In a painting robot's forearm, a rotating drum must be joined to the narrower neck of a casting. z = 0 is the drum's face, z points to the neck.
- Drum: 120 mm across, with a central spigot 66 mm across and 3 mm high, and twelve M3 threads on 108 mm. Eight 8 mm holes through it on 83 mm let a driver in from behind.
- Neck: face at z = 8, 94 mm across, bore 72 mm and 5 mm deep, eight M4 threads on 83 mm in line with the driver holes.
- The casting swells to 120 mm across 53 mm beyond the neck's face, and hides the M3 screws once it is on.
- One 4 mm pin, 41.5 mm off the axis, sets the angle of all three. It lies in line with one M3 thread and midway between two driver holes.
- Cables pass through the middle.
- Bending 36 N m, torque up to 50 N m. Paint mist outside.
- 200 a year.

Because the casting covers the M3 screws, this piece goes on the drum first and the neck is then pulled down from behind. That needs two sets of counterbores facing opposite ways in 8 mm of thickness.

The M3 heads sink 3.5 mm from the neck's side and leave 4.5 mm under them. The M4 heads sink 4.2 mm from the drum's side and leave 3.8 mm. Bending puts 4 × 36 / (8 × 0.083) = 217 N on the most loaded M4. Tightening loads the webs far more: about 4 kN for a class 8.8 M4. They lie flat on the neck, so this squeezes them and doesn't shear them. The head bears on a ring 6.5 mm across round the 4.5 mm hole, at 4000 / (π / 4 × (6.5² − 4.5²)) = 231 MPa. 6061-T6 yields at about 275 MPa, so these webs hold, but a stronger screw must be tightened no harder.

A 66 mm bore centres the ring on the drum. A spigot 72 mm across and 3 mm high centres the neck. The 4 mm pin hole is reamed right through, so one pin clocks all three pieces.

All of it is round and concentric, so it is turned from 6061-T6 and then drilled. The outside is 120 mm, flush with the drum, and is painted. The faces toward drum and neck go together with anaerobic sealant, which keeps the paint mist out.

CAD program (FreeCAD, mm):

```python
"""J4 ring."""

import math
import FreeCAD as App
import Part
from FreeCAD import Vector

PLAY = 0.03  # off every spigot
LEAD = 0.5  # lead-in chamfers
CLEAR = {3: 3.4, 4: 4.5, 5: 5.5, 6: 6.6}
SINK = {3: 6, 4: 7.5}
PILOT = 3
RING_D = 120
RING_T = 8
RING_PCD = 108
RING_N = 12
DRUM_SPIGOT = 66
NECK_BORE = 72
NECK_PCD = 83
NECK_N = 8
RING_PIN = 4
Z = Vector(0, 0, 1)


def circle(pcd, n, z=0, start=0):
    angles = [math.radians(start + 360 * k / n) for k in range(n)]
    return [Vector(pcd / 2 * math.cos(a), pcd / 2 * math.sin(a), z) for a in angles]


def turned(profile):
    """A solid about z from (diameter, z) corners."""
    points = [Vector(d / 2, 0, z) for d, z in profile]
    face = Part.Face(Part.makePolygon(points + points[:1]))
    return face.revolve(Vector(0, 0, 0), Z, 360)


def drilled(spots, way, d, depth, sink_d, sink):
    """Cutters for counterbored holes; spots: under the screw heads."""
    holes = [Part.makeCylinder(d / 2, depth, p, -way) for p in spots]
    heads = [Part.makeCylinder(sink_d / 2, sink, p, way) for p in spots]
    return holes + heads


def pilot(d, low, high):
    """Corners of a spigot from its root up to its chamfered end."""
    way = math.copysign(LEAD, high - low)
    return [(d - PLAY, low), (d - PLAY, high - way), (d - PLAY - 2 * LEAD, high)]


def mouth(d, face, floor):
    """Corners of a bore from its chamfered mouth down to its floor."""
    return [(d + 2 * LEAD, face), (d, face + math.copysign(LEAD, floor - face)), (d, floor)]


RING_OUTSIDE = [(RING_D - 0.6, 0), (RING_D, 0.3), (RING_D, RING_T - 0.5), (RING_D - 1, RING_T), *pilot(NECK_BORE, RING_T, RING_T + PILOT)]
RING_INSIDE = mouth(DRUM_SPIGOT, 0, RING_T + PILOT)
RING_SCREWS = drilled(circle(RING_PCD, RING_N, RING_T - 3.5), Z, CLEAR[3], RING_T - 3.5, SINK[3], 3.5)
RING_NECK = drilled(circle(NECK_PCD, NECK_N, 4.2, 180 / NECK_N), -Z, CLEAR[4], RING_T - 4.2, SINK[4], 4.2)
RING_DOWEL = Part.makeCylinder(RING_PIN / 2, RING_T + 1, Vector(NECK_PCD / 2, 0, RING_T), -Z)

ring = turned(RING_OUTSIDE + RING_INSIDE[::-1])
ring = ring.cut(RING_SCREWS + RING_NECK + [RING_DOWEL])

result = ring
Part.show(result)
```
